Pipettes are pushed into this part by hand, and it must grip and seal them. Serological pipettes have upper ends from 4.8 to 8.0 mm; one part takes them all. Full 100 mL pipettes, with 8 mm necks, must not wobble.

It sits in the controller's nose cone. Take z = 0 at the cone's inner lip, which has a 12 mm opening. Above the lip the cone's bore is 17 mm, widening to 18.6 mm at the top. At z = 35.8 the part meets the flat underside of a disc filter. The filter's male Luer slip points down 8 mm into it, 4.0 mm across at the tip and 4.4 mm at the root, and must seal too. The cone presses the part against the filter when screwed home.

Overfilled samples wet it. It is rinsed, then autoclaved at 121 °C for 20 minutes. Users pull it off the filter by hand. We need 20,000 a year.

One part for a 3.2 mm range of ends has to stretch, and it has to survive 121 °C, so it is compression moulded in silicone. The bore tapers from 10.3 mm at the mouth to 4.3 mm at 26.5 mm depth. A thick end seals about midway, a thin one near the throat.

A rim sealing at one depth would leave a heavy pipette free to swing. Six ribs, 1.5 mm wide, stand in the mouth with their tips on 7.7 to 7.2 mm, so they squeeze an 8 mm neck a second time. They end at 10 mm depth, before the band where that neck seals, and so make no leak paths there.

The upper bore is 3.6 to 3.7 mm, stretched by the Luer slip.

At 36.2 mm the part is 0.4 mm longer than its room, so the cone squeezes it. Outside it tapers from 16.8 to 14.8 mm and slips out of the cone. Two core pins meet at the bore's narrowest place.

The part in OpenSCAD (millimetres):

```openscad
// Adapter. A pipette's rim seals in the taper, and the ribs hold its neck a second time, at the mouth.

$fn = 96;

WALL = 2;
CONE_TOP = 137.6;
CONE_L = 51;
TIP_D = 21;
FILTER_Z = 124.4;
SPIGOT_L = 8;
ADAPTER_Z = CONE_TOP - CONE_L + WALL - 0.4;  // squeezed by the cone
PIPETTE_TAPER = [9.3, 4.3, 22];  // nose for serological pipettes: mouth, throat, length
// that taper runs on outward, and tapered ribs in it steady the 8 mm necks of heavy pipettes
GUIDE_L = 4.5;
GUIDE_D = 7.7;
// they end before the band where such a neck seals
GUIDE_RIBS = 6;
GUIDE_RIB_W = 1.5;
GUIDE_RIB_L = 10;

mouth = PIPETTE_TAPER[0];
throat = PIPETTE_TAPER[1];
length = PIPETTE_TAPER[2];
top = FILTER_Z - ADAPTER_Z;
r = TIP_D / 2 - WALL - 0.1;
entry = (mouth + (mouth - throat) * GUIDE_L / length) / 2;

module guide() {
    rotate([90, 0, 0])
        linear_extrude(GUIDE_RIB_W, center = true)
            polygon([
                [entry + 0.1, 0.1],
                [GUIDE_D / 2, 1.6],
                [GUIDE_D / 2 - 0.25, GUIDE_RIB_L - 2],
                [mouth / 2 - 0.5, GUIDE_RIB_L],
                [entry + 0.1, GUIDE_RIB_L]
            ]);
}

module adapter() {
    rotate_extrude()
        polygon([
            [entry, 0],
            [r, 0],
            [r - 1, top],
            [2.3, top],
            [1.85, top - 0.8],
            [1.8, top - SPIGOT_L - 0.5],
            [throat / 2, GUIDE_L + length]
        ]);
    for (i = [0 : GUIDE_RIBS - 1])
        rotate([0, 0, i * 360 / GUIDE_RIBS])
            guide();
}

adapter();
```
